- Joins the ball nut of a vertical screw to the plate that carries a wafer port's door up and down.
- Datum: the plate's back face. The plate is 12 mm thick; the screw's axis runs 21 mm behind it.
- Nut: barrel Ø28, standing 47 mm above a 10 mm flange. The flange is Ø48 with two flats 40 mm apart, parallel to the plate. It has six M5 clearance holes on Ø38, at 0, 45, 135, 180, 225 and 315° from the plate's width.
- The plate's rails and the screw may be 0.2 mm out of line, and the nut must not be forced.
- Room: a fixed plate stands 46 mm behind the datum; a rail carriage begins 38 mm to one side of the axis.
- Load: 480 N along the screw as the lift starts.
- Dry, clean cabinet; 300 a year.

The load acts 21 mm off the plate, so it tips the block with 480 × 21 = 10 N m. Two rows of M5 threads 18 mm apart take that with about 280 N a screw. I mill the block from 6061-T6 plate.

The bore is 28.5 mm for a 28 mm barrel. The nut can shift 0.25 mm each way, find its screw's line and then be tightened from below into six blind M5 threads.

The block is 41 mm deep, level with the flange's rear flat, and stays 5 mm clear of the fixed plate. The wall behind the bore is 5.75 mm thick. A width of 54 mm leaves room for the plate's screws at ±21 mm, clear of the bore. A height of 35 mm holds both rows; the last 12 mm of the barrel stands free above it.

The model, in CadQuery:

```python
"""Nut block."""

import math
import cadquery as cq

PITCH = {2.5: 0.45, 3: 0.5, 4: 0.7, 5: 0.8, 6: 1, 8: 1.25, 12: 1.75}


def blind_thread(body, face, points, m, length, grip):
    """Tapped holes, drilled three pitches deeper than their thread."""
    depth = math.ceil(2 * (length - grip + 1.5 * PITCH[m])) / 2
    drill = round(m - PITCH[m], 1)
    return (
        body.copyWorkplane(face)
        .pushPoints(points)
        .circle(m / 2)
        .cutBlind(depth)
        .copyWorkplane(face)
        .pushPoints(points)
        .circle(drill / 2)
        .cutBlind(depth + 3 * PITCH[m])
    )


# Ball screw nut
NUT_D = 28
FLANGE_T = 10
CIRCLE = 38
ANGLES = (0, 45, 135, 180, 225, 315)

NUT_FLOAT = 0.5  # room in a ball nut's seat: the nut is set in line with its screw before it is tightened
PLATE_T = 12
LIFT_NUT, NUT_BLOCK = cq.Vector(55, 21, -25), (54, 41, 35)
NUT_BLOCK_SCREWS = [(z, x) for z in (9, 27) for x in (-21, 21)]
LIFT_NUT_SCREWS = [
    (CIRCLE / 2 * math.cos(math.radians(a)), CIRCLE / 2 * math.sin(math.radians(a))) for a in ANGLES
]

# Both workplanes look into the block
bottom = cq.Workplane("XY", origin=LIFT_NUT.toTuple())
back = cq.Workplane("ZX", origin=(LIFT_NUT.x, 0, LIFT_NUT.z))

holder = (
    cq.Workplane("XY", origin=(LIFT_NUT.x, 0, LIFT_NUT.z))
    .box(*NUT_BLOCK, centered=(True, False, False))
    .copyWorkplane(bottom)
    .circle((NUT_D + NUT_FLOAT) / 2)
    .cutBlind(NUT_BLOCK[2])
)
holder = blind_thread(holder, bottom, LIFT_NUT_SCREWS, 5, 20, FLANGE_T)
holder = blind_thread(holder, back, NUT_BLOCK_SCREWS, 5, 20, PLATE_T)

result = holder
```
